When the waste tank is set into the robot, its air spigot must connect to the blower below the deck with no action by the user. This part makes that connection.

Take the deck's top face as zero. The deck is 3 mm thick with a 31 mm hole. The tank's underside comes to rest 3 mm above it. Its spigot is 26 mm across, slightly tapered, and ends 9 mm below zero. Under the deck, the blower has a round recess of 33 mm, whose floor is 15.5 mm below zero.

The blower pulls up to 6 kPa of damp air. Two more spigots on the same tank enter their own sockets at the same moment, so allow a few tenths of a millimetre of misalignment.

The tank is lifted out daily, and the part must stay in the deck when that happens.

Three spigots have to find their sockets together, so this one is loose round its spigot and seals with a single soft lip. TPE is elastic enough for the lip and can be stripped off the mould's undercuts.

The bore is 26.7 mm, about 0.3 mm free all round. The lip, 6.5 mm below the deck's top, narrows to 25.2 mm and presses the spigot by about 0.35 mm on each side. It touches 2.5 mm above the spigot's end, so a tank that sits slightly high still seals.

A 36 mm flange, 3 mm thick, lies on the deck and just fills the space under the tank. A bead below the deck snaps through the hole and holds the socket when the tank is pulled out. The body reaches 15 mm down, 0.5 mm short of the recess's floor.

The part in build123d (millimetres):

```python
"""Air socket."""

import math
from build123d import *

PLATE = 3
PORT_D = 26
SOCKET_D = 31
TOP = Plane.XY
FRONT = Plane.XZ


def strokes(corners, grow=0):
    """Lines and arcs of an outline given by (u, v, corner radius), moved outward by grow."""
    points = [Vector(c[0], c[1]) for c in corners]
    hand = math.copysign(1, sum(a.cross(b).Z for a, b in zip(points, points[1:] + points[:1])))
    turns = []
    for k, p in enumerate(points):
        a, b = (p - points[k - 1]).normalized(), (points[(k + 1) % len(points)] - p).normalized()
        angle = math.atan2(a.cross(b).Z, a.dot(b))
        p = p + Vector(a.Y + b.Y, -a.X - b.X) * (hand * grow / (1 + a.dot(b)))
        r = max(corners[k][2] + grow * hand * math.copysign(1, angle), 0.4) if corners[k][2:] and corners[k][2] else 0
        reach = r * math.tan(abs(angle) / 2)
        turns.append((p - a * reach, p + (b - a).normalized() * (r / math.cos(angle / 2) - r), p + b * reach) if r else (p,))
    runs = []
    for turn, following in zip(turns, turns[1:] + turns[:1]):
        runs += [turn] * (len(turn) == 3) + [(turn[-1], following[0])] * ((turn[-1] - following[0]).length > 1e-4)
    return runs


def outline(corners, plane=TOP, offset=0, grow=0):
    lifted = [[plane.from_local_coords((p.X, p.Y, offset)) for p in run] for run in strokes(corners, grow)]
    return Wire([Edge.make_line(*run) if len(run) == 2 else Edge.make_three_point_arc(*run) for run in lifted])


def turned(profile, mode=Mode.ADD):
    """A profile of (radius, z, corner radius) turned about z."""
    revolve(Face(outline(profile, FRONT)), Axis.Z, mode=mode)


SOCKET_FLANGE = SOCKET_D + 5
outside = 0
inside = 0

body, bore, a, b = SOCKET_D / 2, PORT_D / 2 + 0.35, outside / 2, inside / 2
barb = [(a + 0.2, -15), (a, -23), (a + 0.4, -23.5), (a - 0.2, -27), (b, -27), (b + 0.15, -12.5), (bore - 0.2, -12.5)]
tail = [(body - 0.2, -15), *(barb if outside else [(bore - 0.2, -15)])]
with BuildPart() as socket:
    lip = [(bore - 0.1, -6.9), (PORT_D / 2 - 0.4, -6.7), (PORT_D / 2 - 0.4, -6.3), (bore - 0.1, -5.6)]
    bead = [(body + 0.1, -PLATE - 0.1), (body + 0.6, -PLATE - 0.5), (body, -PLATE - 3)]
    turned([(bore, 2), (bore + 1, 3), (SOCKET_FLANGE / 2, 3), (SOCKET_FLANGE / 2, 0), (body + 0.1, 0), *bead, *tail, *lip])

result = socket.part
```
